A floor cleaning robot carries each drive wheel on a sprung trailing arm. We need 4,000 arms a year. Positions are from the pivot axis, with the robot level.

- Pivot: two flanged bushes, 16 mm outside, are pressed in from either side.
- Wheel: its fixed axle, 16 mm, lies 68 mm behind and 37.5 mm above the pivot. It has a flat on its underside, 7 mm below its centre.
- The axle must not turn under 12 N m and must come out for service.
- Spring: 20 mm outside, 15 mm inside, upright over the axle, its lower end 87.5 mm above the pivot. It presses with 167 N and must not wander.
- The wheel's middle is 40 mm outboard of the arm's.
- Room across: 20.9 mm between the frame bracket and the axle's shoulder.
- The arm swings 13.5 degrees down and 5 up, over wet floors.

The axle's torque bends the arm and the wheel's 40 mm offset twists it, so I want one solid piece rather than folded sheet. It is cut by laser from 15.88 mm S235 plate, which leaves 5 mm to the bracket. Pivot and axle holes are reamed in one jig, so they stay parallel.

The axle sits in a split clamp. A 2 mm slit runs from its hole out through the jaw's end, and an M8 screw 16 mm behind the axle draws it shut. I estimate a grip of 60 N m against the 12 needed. A set screw from below meets the axle's flat and fixes its angle. Loosening the two screws frees the axle.

Above the jaw a horn, 24 mm wide, rises to the spring's seat. A tapped hole in its top takes a screw whose head centres the spring. The slit is cut last, so that the jaw is still stiff when the axle's hole is reamed. Powder coating protects the arm from water. The two reamed holes and the threads are masked, since a coat of 0.06 mm or more on the wall would keep the axle out. Grease guards the axle's hole instead; at half the friction the clamp still holds 30 N m.

CAD program (FreeCAD, mm):

```python
"""Wheel arm. The pinch screw draws its slit shut on the axle: 60 N m, against the motor's 12."""

import math
import FreeCAD as App
import Part
from FreeCAD import Vector

ARM_PLATE = 15.88
CLEAR = {3: 3.4, 4: 4.5, 5: 5.5, 6: 6.6, 8: 8.4}  # clearance holes
WHEEL_D = 165
AXLE_Z, AXLE_D = WHEEL_D / 2, 16
ARM_REACH = 68
ARM_HORN = 50
PIVOT_Z = 45
ARM_RISE, JAW_HALF, JAW_END, PINCH_SCREW, SLIT = AXLE_Z - PIVOT_Z, 17, 26, 16, 2  # the axle's split clamp
PIVOT_D = 14
UP = Vector(0, 0, 1)
BACK = Vector(0, 1, 0)
FRONT = Vector(0, -1, 0)


def peg(start, along, d, length):
    """A cylinder."""
    return Part.makeCylinder(d / 2, length, Vector(*start), along)


def outline(points, z):
    """A flat face at height z through (u, v, corner radius)."""
    corners = [Vector(u, v, z) for u, v, radius in points]
    arcs = []
    for i, corner in enumerate(corners):
        radius = points[i][2]
        before = (corners[i - 1] - corner).normalize()
        after = (corners[(i + 1) % len(corners)] - corner).normalize()
        half = before.getAngle(after) / 2
        setback = radius / math.tan(half)
        middle = (before + after).normalize() * (radius / math.sin(half) - radius)
        arcs.append((corner + before * setback, corner + middle, corner + after * setback))
    edges = []
    for i, (start, middle, end) in enumerate(arcs):
        edges.append(Part.Arc(start, middle, end).toShape())
        edges.append(Part.LineSegment(end, arcs[(i + 1) % len(arcs)][0]).toShape())
    return Part.Face(Part.Wire(edges))


def wheel_arm_blank():
    """About its pivot: x runs back toward the axle, y up."""
    x, low, high, horn = ARM_REACH, ARM_RISE - JAW_HALF, ARM_RISE + JAW_HALF, ARM_RISE + ARM_HORN
    profile = outline([(-14, -14, 13), (8, -14, 8), (x - 12, low, 10), (x + JAW_END, low, 2), (x + JAW_END, high, 3), (x + 12, high, 4),
                       (x + 12, horn, 2), (x - 12, horn, 2), (x - 16, high - 2, 10), (-14, 10, 13)], -ARM_PLATE / 2)
    arm = profile.extrude(Vector(0, 0, ARM_PLATE))
    arm = arm.cut(peg((0, 0, -10), UP, PIVOT_D + 2, 20))
    arm = arm.cut(peg((x, ARM_RISE, -10), UP, AXLE_D, 20))
    arm = arm.cut(peg((x, horn, 0), FRONT, 8, 14))  # the spring's spigot
    arm = arm.cut(peg((x, low, 0), BACK, 8, JAW_HALF - 4))  # the set screw, which clocks the axle by its flat
    arm = arm.cut(peg((x + PINCH_SCREW, low, 0), BACK, CLEAR[8], JAW_HALF))
    arm = arm.cut(peg((x + PINCH_SCREW, low, 0), BACK, 8, 2 * JAW_HALF))
    return arm


slit = Part.makeBox(JAW_END, SLIT, 20, Vector(ARM_REACH, ARM_RISE - SLIT / 2, -10))

result = wheel_arm_blank().cut(slit).removeSplitter()
Part.show(result)
```
